A lift-off guard is bent from 6 mm acrylic. At its upper end the two bends would knock against a frame's plastic corners each time someone pushes the guard home. We need something on each bend's end that takes the knock and covers the sharp corner.

Datum: the bend's axis, at the sheet's end. The bend turns 90 degrees, with 6 mm inside and 12 mm outside radius, and flat sheet follows on both legs. One leg's end is square; the other's slants back 11 degrees from the bend. Left and right bends are mirror images. The frame stands inside the guard, which is pushed home along its slanting edge: the frame's corner, rounded to 19 mm, meets the inside of the bend.

The guard weighs 3.6 kg and is moved by hand several times a day. Acrylic chips under point loads. 300 needed a year.

This is a cap with a curved slot that slides over the sheet's end. At 300 a year a mould isn't worth its cost, and milling a bent slot 14 mm deep is awkward, so it is printed from nylon powder. PA12 is tough and doesn't chip as acrylic does.

The slot follows the bend with 0.4 mm of play on each face, which makes it 6.8 mm wide. Extruded 6 mm sheet may measure 6.3 mm, and a printed slot may come out 0.2 mm narrow: that still leaves 0.15 mm for glue on each face. With only 0.15 mm of play such sheet would fill the slot and leave no room for glue, and a narrow slot wouldn't go on at all. Sheet of just 6 mm leaves 0.4 mm on each face, so the glue must be one that fills gaps. The cap grips 14 mm of sheet. On the slanting leg the edge ends up to 1.5 mm short of the slot's floor, which the glued length can spare. A 2.5 mm end wall covers the cut edge, and at least 2.1 mm lies round the outside of the bend. The core inside the bend takes the knock: it stands 13.5 mm proud of the sheet's inner faces, so its rounded corner meets the frame before the acrylic can, and it presses on the inside of the bend over its whole length.

The block is 22 mm square with 4 mm corners. It is symmetrical about the bend's diagonal, so the same piece, turned by 90 degrees, fits left and right.

The model, in FreeCAD:

```python
"""Shield corner. Caps the end of a bend, and in use stops the shield against the frame's corner; origin on the bend's axis."""

import FreeCAD as App
import Part
from FreeCAD import Vector

SHIELD_T = 6
CAP_SIZE = 22
CAP_WALL = 2.5
CAP_GRIP = 14


def pad(u, v, y, height, radius):
    """A rounded rectangle between two x and two z, extruded along +y from the given y."""
    box = Part.makeBox(u[1] - u[0], height, v[1] - v[0], Vector(u[0], y, v[0]))
    corners = [e for e in box.Edges if abs(e.Vertexes[0].Y - e.Vertexes[1].Y) > height / 2]
    return box.makeFillet(radius, corners)


t, play = SHIELD_T, 0.4  # on each face: extruded sheet may measure 6.3, and the slot may be printed 0.2 narrow
out = 2 * t + CAP_WALL
cap = pad((out - CAP_SIZE, out), (out - CAP_SIZE, out), -CAP_WALL, CAP_WALL + CAP_GRIP, 4)

outer, inner = [
    pad((radius - 80, radius), (radius - 80, radius), 0, CAP_GRIP, radius)
    for radius in (2 * t + play, t - play)
]
groove = outer.cut(inner)

result = cap.cut(groove).removeSplitter()
Part.show(result)
```
